Needed: the upper half of a clamp that holds a drone's 20 mm spray boom. Build 300 a year.

1. The boom is a thin round tube. It lies in a lower half, 40 mm across the boom and 22 mm along it, whose top face is 1.5 mm below the boom's axis.
2. Three M4 cap screws, with 7 mm heads, come down from above in a row across the boom: one through its axis and one 15 mm to each side. Their heads must seat 13 mm above the axis for the threads below to engage.
3. The clamp must close on the tube before its halves meet.
4. In a hard landing the boom pulls lengthwise with 180 N. The middle screw passes through the tube and holds it.
5. Spray chemicals and daily rinsing.

The cap must press a thin tube evenly and give three screw heads a flat seat. A small block milled from 6061-T6 and anodised does both, and 300 a year don't pay for a casting tool.

It matches the lower half at 40 × 22 mm. The seat is a 20 mm round, the tube's own size, so pressure is spread over the tube and doesn't dent it. The underside stops 1.5 mm above the boom's axis. With the lower half also 1.5 mm short, a 3 mm gap remains and the screws always grip the tube.

The top lies 13 mm above the axis, which leaves 3 mm over the crown. The holes are 4.5 mm. The outer ones keep about 2.8 mm of metal both to the seat and to the block's end. The middle hole runs through the crown, so its screw can pin the tube against the lengthwise pull. The top's outer edges are rounded by 1 mm.

The part in CadQuery (millimetres):

```python
"""Boom cap."""

import cadquery as cq

CLEARANCE = {3: 3.4, 4: 4.5, 5: 5.5}
BOOM_D = 20
CLAMP_L = 40
CLAMP_W = 22
CLAMP_SCREW = 15
CLAMP_GAP = 1.5
CLAMP_TOP = 13
CLAMP_SCREWS = (-CLAMP_SCREW, 0, CLAMP_SCREW)  # the middle one passes through the boom and holds it lengthwise

boom = cq.Workplane("XZ").circle(BOOM_D / 2).extrude(CLAMP_W, both=True)

cap = (
    cq.Workplane("XY", origin=(0, 0, CLAMP_GAP))
    .box(CLAMP_L, CLAMP_W, CLAMP_TOP - CLAMP_GAP, centered=(True, True, False))
    .edges("|Y and >Z")
    .fillet(1)
    .cut(boom)
    .faces(">Z")
    .workplane(origin=(0, 0, CLAMP_TOP))
    .pushPoints([(x, 0) for x in CLAMP_SCREWS])
    .hole(CLEARANCE[4])
)

result = cap
```
